Design the bottom of a toy quadcopter's control box. It closes the shell, carries the circuit board and hides the gaps under the parts in the walls. Datum: centre of the box's underside; -y is the front.

The shell's opening is 31 × 38 mm inside 1 mm walls. The board's underside is at z = 4.75, and sockets hang from it down to z = 1.25. Screws of 1.4 × 6 mm, with heads 2.7 mm across, go up through cover and board at (±5.2, -15) and (±9.2, 9.6). They need their heads seated at z = 3.8 to reach the shell's bosses.

The shell's wall notches are open at the bottom: two under 5 mm lamps at x = ±11.5, z = 4.5, one under a 2.8 mm lens hole at x = 0, z = 8.5, four at motor sockets (y = 3.3 and 15, both sides), one at the battery socket (y = -4.6, +x) and one at the rear switch. They are 5.2 mm wide at the lamps' centres and 6 mm at the lens hole's; at z = 5 they are 4.75 mm wide for the motor sockets, 6.9 mm for the battery socket and 9.1 mm for the switch. From there down, each side slopes outward by 3°. Buyers must be able to tell clockwise from anticlockwise motor sockets: those at +x, y = 3.3 and at -x, y = 15 are clockwise, the other two anticlockwise. 80,000 a year.

The sockets reach down to z = 1.25, so the floor can be 1 mm thick and still clear them. It measures 30.7 × 37.7 mm, 0.15 mm inside the shell's walls all round.

Four wells do two jobs. Their tops, at z = 4.75, carry the board, and their 3.2 mm bores sink the screw heads to z = 3.8. One set of screws therefore clamps cover, board and shell.

Upright tongues fill the notches under the lamps and the lens hole and complete the lower part of each round opening. They stand 0.05 mm behind the outer face. Low sills close the wall under the sockets and the switch.

Sunk pips under each motor socket, one for clockwise and two for anticlockwise, mark the direction without a label or print. Everything draws straight up or down, so a two-part mould makes it in ABS.

The model, in CadQuery:

```python
"""Box cover."""

import math
import cadquery as cq

DRAFT = 0.6
FRONT_LEFT, FRONT_RIGHT, REAR_RIGHT, REAR_LEFT = CORNERS = [(1, -1), (-1, -1), (-1, 1), (1, 1)]  # as the pilot sees them
HAND = {FRONT_LEFT: -1, FRONT_RIGHT: 1, REAR_RIGHT: -1, REAR_LEFT: 1}  # 1 turns anticlockwise seen from above
PIPS, PIP_D, PIP_H, PIP_PITCH = {-1: 1, 1: 2}, 1, 0.2, 2
BOX_W = 33
BOX_L = 40
BOX_WALL = 1
BOX_CORNER = 1.5
LAMP_D = 5
LAMP_X = 11.5
LAMP_Z = 4.5
LAMP_LEAD_T = 0.5
LENS_D, LENS_Z, LENS_TONGUE_W = 2.8, 8.5, 6
NOTCH_DRAFT, COVER_PLAY, PORT_PLAY, LAMP_PLAY = 3, 0.15, 0.25, 0.1  # play on each side
TONGUE_T, TONGUE_SET_BACK = 1.2, 0.05
BOARD_Z = LAMP_Z + LAMP_LEAD_T / 2
SCREWS = [(side * x, y) for x, y in ((5.2, -15), (9.2, 9.6)) for side in (-1, 1)]
SCREW_HOLE_D = 1.7
WELL_D = 3.2
WELL_WALL = 0.95
MOTOR_SOCKET = (4.25, 5.5, 3.5, 1.25, 4.45, 0.3, 0.5)  # Molex PicoBlade 53048-0210
BATTERY_SOCKET = (6.4, 7, 3.4, 3, 5.9, 0.8, 1.2)  # BT2.0, right angle
MOTOR_SOCKET_Y = {-1: 3.3, 1: 15}  # for the front and the rear motor; a front lead is too short for the rear socket
COVER_PIP_X = 12.5
BATTERY_SOCKET_Y = -4.6
SWITCH_W = 8.6


def slope(degrees):
    return math.tan(math.radians(degrees))


def pip_row(hand):
    """Places along x for the pips that tell the two hands apart."""
    return [(k - (PIPS[hand] - 1) / 2) * PIP_PITCH for k in range(PIPS[hand])]


def place(x, y, angle=0):
    """A place on the box's underside, turned about z."""
    return cq.Location((x, y, 0), (0, 0, 1), angle)


MOTOR_SOCKETS = {(sx, sy): place(sx * BOX_W / 2, MOTOR_SOCKET_Y[sy], 0 if sx > 0 else 180) for sx, sy in CORNERS}  # mouths, x pointing out
BATTERY_MOUTH = place(BOX_W / 2, BATTERY_SOCKET_Y)
REAR_WALL = place(0, BOX_L / 2, 90)
LAMP_PORTS = [place(side * LAMP_X, -BOX_L / 2, -90) for side in (-1, 1)]
LENS_PORT = place(0, -BOX_L / 2, -90)
LAMP_HOLE_D = LAMP_D + 2 * LAMP_PLAY
COVER_PIPS = [(sx * COVER_PIP_X + x, MOTOR_SOCKET_Y[sy]) for sx, sy in CORNERS for x in pip_row(HAND[sx, sy])]
PORTS = [*((mouth, MOTOR_SOCKET[0]) for mouth in MOTOR_SOCKETS.values()), (BATTERY_MOUTH, BATTERY_SOCKET[0]), (REAR_WALL, SWITCH_W)]


def through_wall(width, top, start, end):
    """A tapered shape from the box's underside up to top, along x from start to end."""
    foot = width / 2 + top * slope(NOTCH_DRAFT)
    return (
        cq.Workplane("YZ", origin=(start, 0, 0))
        .polyline([(-foot, 0), (foot, 0), (width / 2, top), (-width / 2, top)])
        .close()
        .extrude(end - start)
    )


def tongue(width, top, hole, hole_z):
    """An upright tongue of the cover that forms the lower part of a round hole."""
    bore = cq.Workplane("YZ", origin=(0, 0, hole_z)).circle(hole / 2).extrude(2 * BOX_WALL, both=True)
    return (
        cq.Workplane("XY")
        .center(-TONGUE_SET_BACK - TONGUE_T / 2, 0)
        .rect(TONGUE_T, 2 * width)
        .extrude(top, taper=DRAFT)
        .intersect(through_wall(width, top, -2 * BOX_WALL, BOX_WALL))
        .cut(bore)
    )


def cones(points, d, height):
    """Upright cones on the box's underside, 0.1 smaller in radius at the top."""
    cone = cq.Solid.makeCone(d / 2, d / 2 - 0.1, height)
    return cq.Workplane("XY").pushPoints(points).eachpoint(lambda loc: cone.moved(loc))


inset, play = BOX_WALL + COVER_PLAY, 2 * COVER_PLAY
sill = (-2 * BOX_WALL, -TONGUE_SET_BACK)
cover = (
    cq.Workplane("XY")
    .box(BOX_W - 2 * inset, BOX_L - 2 * inset, BOX_WALL, centered=(True, True, False))
    .edges("|Z")
    .fillet(BOX_CORNER - inset)
)

# tongues that close the notches under lamps and lens, and sills under sockets and switch
lamp_tongue = tongue(LAMP_HOLE_D - play, LAMP_Z - 1.6, LAMP_HOLE_D, LAMP_Z)
for port in LAMP_PORTS:
    cover = cover.union(lamp_tongue.val().moved(port))
lens_tongue = tongue(LENS_TONGUE_W - play, LENS_Z - COVER_PLAY, LENS_D, LENS_Z)
cover = cover.union(lens_tongue.val().moved(LENS_PORT))
wider = 2 * (BOARD_Z - BOX_WALL) * slope(NOTCH_DRAFT) + 2 * PORT_PLAY - play
for port, width in PORTS:
    cover = cover.union(through_wall(width + wider, BOX_WALL, *sill).val().moved(port))

# wells that sink the screws and carry the board
cover = (
    cover.union(cones(SCREWS, WELL_D + 2 * WELL_WALL, BOARD_Z))
    .cut(cones(SCREWS, WELL_D, BOARD_Z - WELL_WALL))
    .cut(cq.Workplane("XY").pushPoints(SCREWS).circle(SCREW_HOLE_D / 2).extrude(BOARD_Z))
)

# sunk pips under each motor's socket, as on its propeller
cover = cover.cut(cones(COVER_PIPS, PIP_D, PIP_H))

result = cover
```
